Solder wire reaches a hot iron tip through a thin needle, whose aim is trimmed by a fine screw. The needle's holder swings on a fixed link. Datum: the needle's axis, with z counted from the tip and x square to it.

- Needle shank: 6 mm across, from z = 42 to 90; it must be exchangeable.
- Pivot: a knurled M3 screw, 16 mm long, across the plane at x = 20, z = 74. It threads into the link, whose face is 5 mm behind the needle's axis.
- The trimming screw bears on the shank itself near z = 85.
- Against it works a spring plunger with about 8 N. It points down along the iron, 60 degrees from the needle, and acts 14 mm to the far side of the pivot and 8 mm below it.
- Flux fumes and radiant heat.

The plunger comes at 60 degrees to the needle, so the part needs two directions: a body square to the needle and an ear square to the plunger. Both lie in one outline, milled from 6061-T6 and anodised.

The body is 11 mm high along the needle, from z = 68.5 to 79.5, which leaves the shank free where the trimming screw bears. A 6 mm bore holds the needle and an M3 set screw from the end locks it, so a worn needle is soon changed.

The ear is 5 mm thick, its face 8 mm below the pivot. There 8 N x 14 mm = 112 N mm keeps the needle against the trimming screw and takes out the play.

At 10 mm thick, the part lies flat on the link with the needle in its middle plane, and the 16 mm pivot screw still has 6 mm for the link.

The model, in build123d:

```python
"""Needle swivel."""

from build123d import *

UP = (0, 0, 1)
LEFT = (-1, 0, 0)
FRONT = (0, -1, 0)
HANG = (Align.CENTER, Align.CENTER, Align.MAX)
CUT = Mode.SUBTRACT
CLEAR = {3: 3.4, 4: 4.5, 5: 5.5, 6: 6.6}
LEAD_IN = 0.5
NEEDLE_LEAN = 60
ROD_AT = (-37, 9)
NEEDLE_D = 6
SWIVEL_ALONG = 74
SWIVEL_DROP = 20
LINK_T = 8
PLUNGER_ARM = 14
EAR_DROP = 8


def on(way, points):
    """Places on a face that looks along way."""
    return [Location(Plane(p, z_dir=way)) for p in points]


def upright(y):
    """A sketch plane across x and z at y; it extrudes toward the front."""
    return Plane.XZ.offset(-y)


def oblong(x0, x1, y0, y1, r=0, mode=Mode.ADD):
    with Locations(((x0 + x1) / 2, (y0 + y1) / 2)):
        RectangleRounded(abs(x1 - x0), abs(y1 - y0), r, mode=mode) if r else Rectangle(abs(x1 - x0), abs(y1 - y0), mode=mode)


def drill(way, points, d, depth):
    with Locations(*on(way, points)):
        Cylinder(d / 2, depth, align=HANG, mode=CUT)


def countersink(way, points, d, mouth):
    with Locations(*on(way, points)):
        Cone(d / 2, mouth / 2, (mouth - d) / 2, align=HANG, mode=CUT)


def seat(way, points, d, depth):
    """A fitting bore with its lead-in."""
    drill(way, points, d, depth)
    countersink(way, points, d, d + 2 * LEAD_IN)


SWIVEL_T = 2 * ROD_AT[1] - LINK_T

with BuildPart() as swivel:
    with BuildSketch(upright(SWIVEL_T / 2)) as outline:
        oblong(-9, SWIVEL_DROP + 5, SWIVEL_ALONG - 5.5, SWIVEL_ALONG + 5.5)
        with Locations(Location((SWIVEL_DROP, SWIVEL_ALONG), -NEEDLE_LEAN)):  # the ear that the plunger presses on
            oblong(-6, PLUNGER_ARM + 4.5, -EAR_DROP - 5, -EAR_DROP)
        fillet(outline.vertices(), 2.1)
    extrude(amount=SWIVEL_T)
    drill(FRONT, [(SWIVEL_DROP, -SWIVEL_T / 2, SWIVEL_ALONG)], CLEAR[3], SWIVEL_T)
    seat(UP, [(0, 0, SWIVEL_ALONG + 5.5)], NEEDLE_D, 11)
    drill(LEFT, [(-9, 0, SWIVEL_ALONG)], 3, 9)

result = swivel.part
```
